A bench robot's electronics sit in a shallow sheet housing that is open at the back and underneath. One part is to close both.

Datum: the lower left corner of the rear opening, seen from the robot's front, y to the right, z up.
- Opening: 525 wide, 229 high.
- M3 nuts in the housing's rear flanges: y 10 and 515 at z 22, 166 and 220; y 177.5 and 347.5 at z 220. The two at the upper corners take wall spacers, the rest screws.
- The underside is open for 48 mm forward from the flanges' rear face, up to a thick plate. Flanges at both ends leave y 16 to 509 free.
- A circuit board stands upright inside, y 100 to 300, z 34 to 164. It is cooled by natural draught only.
- Indoor use, splashes, wiped with alcohol; no load but handling.
- 200 a year.

Back and floor meet along one straight edge, so I make them as one folded sheet: 1.5 mm 5052, laser-cut, with a single bend and powder coat. At 200 a year this needs no tooling.

The floor runs from y 18 to 507, which clears the end flanges by 2 mm each side, and stops 0.5 mm short of the thick plate. At both ends of the bend 1.5 mm relief slots keep the sheet from tearing. The corners beside them stay flat and cover the flanges.

Eight 3.4 mm holes match the nuts. For the draught there are two rows of thirteen upright slots, 4 x 36 mm: one at the board's lower edge, one at its upper edge. Each row opens about 18 cm², so warm air leaves above and cool air enters below. The edges are brushed while the sheet is flat, because the panel is handled at each service.

The model, in build123d:

```python
"""Rear panel.

z counts from 21 below the brief's datum: the opening's lower edge is at z 21. y is the brief's; x runs forward from the panel's outer face.
"""

from dataclasses import dataclass
from build123d import *

X, Y, Z = Vector(1, 0, 0), Vector(0, 1, 0), Vector(0, 0, 1)
CUT = Mode.SUBTRACT
PITCH = {2.5: 0.45, 3: 0.5, 4: 0.7, 5: 0.8, 6: 1}
CLEARANCE = {2.5: 2.9, 3: 3.4, 4: 4.5, 5: 5.5}
COUNTERBORE = {2.5: 5, 3: 6, 4: 8, 5: 9.5}
FLAT_HEAD = 2.24  # ISO 10642: head diameter over thread diameter
SHEET, BEND_R = 1.5, 1.5
BEND = SHEET + BEND_R  # from a wall's outside to where its neighbour's flat begins
RELIEF = 1.5
WIDTH = 525
HOUSING_X, HOUSING_Z = (SHEET, 49.5), (21, 250)
HOUSING_FLANGE = 16
REAR_LIP_Z = 235
VENTS_Y, VENTS_Z = [130 + 12 * k for k in range(13)], (62, 200)


@dataclass(frozen=True)
class Fixing:
    """Screws of one size: their seats, the way their heads look, and the grip before the thread begins."""
    head: str
    d: float
    length: float
    grip: float
    way: Vector
    seats: list
    washer: bool = False

    @property
    def name(self):
        return f"{self.head} screw M{self.d:g}x{self.length:g}"

    @property
    def mouths(self):
        return [Vector(seat) - self.way * self.grip for seat in self.seats]

    @property
    def depth(self):
        return self.length - self.grip + 1.5 * PITCH[self.d]


def pair(middle, spacing):
    return middle - spacing / 2, middle + spacing / 2


END_Y = (10, WIDTH - 10)
PANEL_FIX = Fixing("Pan", 3, 6, SHEET, -X, [(0, y, z) for y in END_Y for z in (43, 187)] + [(0, y, REAR_LIP_Z + 6) for y in pair(WIDTH / 2, 170)])
WALL_STUDS = [(0, y, REAR_LIP_Z + 6) for y in END_Y]


def on(point, way=Z, x_dir=None):
    """A place at a point, with its z along a way."""
    return Location(Plane(origin=Vector(point), x_dir=x_dir or (Y if abs(way.X) > 0.9 else X), z_dir=way))


def block(xs, ys, zs, mode=Mode.ADD):
    with Locations((xs[0], ys[0], zs[0])):
        Box(xs[1] - xs[0], ys[1] - ys[0], zs[1] - zs[0], align=Align.MIN, mode=mode)


def prism(axis, span, corners, mode=Mode.ADD):
    """An outline of corners (u, v) or (u, v, radius), extruded along x (y, z), y (x, z) or z (x, y)."""
    plane = {"x": Plane.YZ.offset(span[0]), "y": Plane.XZ.offset(-span[1]), "z": Plane.XY.offset(span[0])}[axis]
    with BuildSketch(plane) as sketch:
        Polygon(*[c[:2] for c in corners], align=None)
        for radius in {c[2] for c in corners if len(c) > 2 and c[2]}:
            spots = [Vector(c[:2]) for c in corners if c[2:] == (radius,)]
            fillet([v for v in sketch.vertices() if any((Vector(v) - s).length < 1e-4 for s in spots)], radius)
    extrude(sketch.sketch, span[1] - span[0], dir=plane.z_dir, mode=mode)


def rods(points, way, d, length, mode=Mode.ADD):
    with Locations(*[on(p, way) for p in points]):
        Cylinder(d / 2, length, align=(Align.CENTER, Align.CENTER, Align.MIN), mode=mode)


def cones(points, way, d, end_d, length, mode=Mode.ADD):
    with Locations(*[on(p, way) for p in points]):
        Cone(d / 2, end_d / 2, length, align=(Align.CENTER, Align.CENTER, Align.MIN), mode=mode)


def bored(points, way, d, depth):
    rods(points, way, d, depth, CUT)


def cleared(*fixings, sunk=0):
    """Clearance holes, countersunk for flat heads, or counterbored so far above the seat."""
    for fix in fixings:
        bored(fix.seats, -fix.way, CLEARANCE[fix.d], fix.grip)
        if fix.head == "Flat":
            cones(fix.seats, -fix.way, FLAT_HEAD * fix.d, fix.d, (FLAT_HEAD - 1) * fix.d / 2, CUT)
        if sunk:
            bored(fix.seats, fix.way, COUNTERBORE[fix.d], sunk)


def bend(corner, along, length, out_a, out_b, t=SHEET):
    """A right-angle bend of inside radius t. corner: where its two outer faces, which look along out_a and out_b, would meet."""
    centre = Vector(corner) - (out_a + out_b) * 2 * t
    with BuildSketch(Plane(origin=centre, x_dir=out_a, z_dir=out_a.cross(out_b))) as sketch:
        Circle(2 * t)
        Circle(t, mode=CUT)
        Rectangle(2 * t, 2 * t, align=Align.MIN, mode=Mode.INTERSECT)
    extrude(sketch.sketch, length, dir=along)


z0, z1 = HOUSING_Z
tray = (HOUSING_FLANGE + 2, WIDTH - HOUSING_FLANGE - 2)
low = z0 + BEND
with BuildPart() as panel:
    prism("x", (0, SHEET), [
        (0, z0, 2), (tray[0] - RELIEF, z0), (tray[0] - RELIEF, low + 1), (tray[0], low + 1), (tray[0], low), (tray[1], low), (tray[1], low + 1),
        (tray[1] + RELIEF, low + 1), (tray[1] + RELIEF, z0), (WIDTH, z0, 2), (WIDTH, z1 - 1, 2), (0, z1 - 1, 2)])
    bend((0, tray[0], z0), Y, tray[1] - tray[0], -X, -Z)
    block((BEND, HOUSING_X[1] - 0.5), tray, (z0, z0 + SHEET))
    cleared(PANEL_FIX)
    bored(WALL_STUDS, X, CLEARANCE[3], SHEET)
    with BuildSketch(Plane.YZ):
        with Locations(*[(y, z) for y in VENTS_Y for z in VENTS_Z]):
            SlotOverall(36, 4, rotation=90)
    extrude(amount=SHEET, mode=CUT)

result = panel.part
```
